A cross rail is needed to tie the two outer legs of a little folding stool, ten a year.

The legs are 16 mm thick and stand with their centres 65.8 mm either side of the stool's middle. The rail lies across their rear edges, which are flat, and each leg has a pilot on its centre line for a 3 x 20 wood screw with a 6 mm head. At least 10 mm of the screw should be in the leg. The rail has to stop the stool from racking sideways. When the stool folds, the two inner legs, centred at ±49 mm, close against the rail's inner face, so nothing may stand out there.

Someone will pick up the stool by this rail with the figure still on it: 40 N in the middle. Outdoors under a roof, painted.

Length follows from the legs: 2 x 65.8 + 16 = 147.6 mm, so the ends finish flush with their outer faces.

Racking is resisted by the joints, so I make the rail wide. At 28 mm, each end has 16 x 28 = 448 mm² for glue, with one screw to pull it tight. The contact faces stay free of paint.

The screw allows up to 10 mm of thickness. I use 9 mm, which puts 11 mm in the leg. With 40 N in the middle of the 131.6 mm between screws, the moment is 1,316 N mm on 28 x 9² / 6 = 378 mm³. That is 3.5 MPa, little for beech.

The inner face is plain, so the folding legs meet flat wood. The screw holes are 3.2 mm and countersunk from outside. It is planed strip, cut to length and drilled in a jig.

The model, in OpenSCAD:

```openscad
// Rear rail.

$fn = 96;

RAIL_SCREW_HEAD = 6;
RAIL_SCREW_CLEAR = 3.2;
M4_WASHER_T = 0.8;
STOOL_T = 16;  // legs, bearers and slats
INNER_LEG_X = 49;
RAIL_W = 28;
RAIL_T = 9;
STOOL_STEP = STOOL_T + M4_WASHER_T;
OUTER_LEG_X = INNER_LEG_X + STOOL_STEP;

length = 2 * OUTER_LEG_X + STOOL_T;
eps = 0.01;

// Countersunk hole down through a plate of thickness t.
module clearance(t, d, head) {
    r = d / 2;
    rim = head / 2;
    rotate_extrude()
        polygon([
            [0, -eps],
            [r, -eps],
            [r, t - (rim - r)],
            [rim + eps, t + eps],
            [0, t + eps]
        ]);
}

difference() {
    translate([-length / 2, -RAIL_W / 2, 0])
        cube([length, RAIL_W, RAIL_T]);
    for (x = [-OUTER_LEG_X, OUTER_LEG_X])
        translate([x, 0, 0])
            clearance(RAIL_T, RAIL_SCREW_CLEAR, RAIL_SCREW_HEAD);
}
```
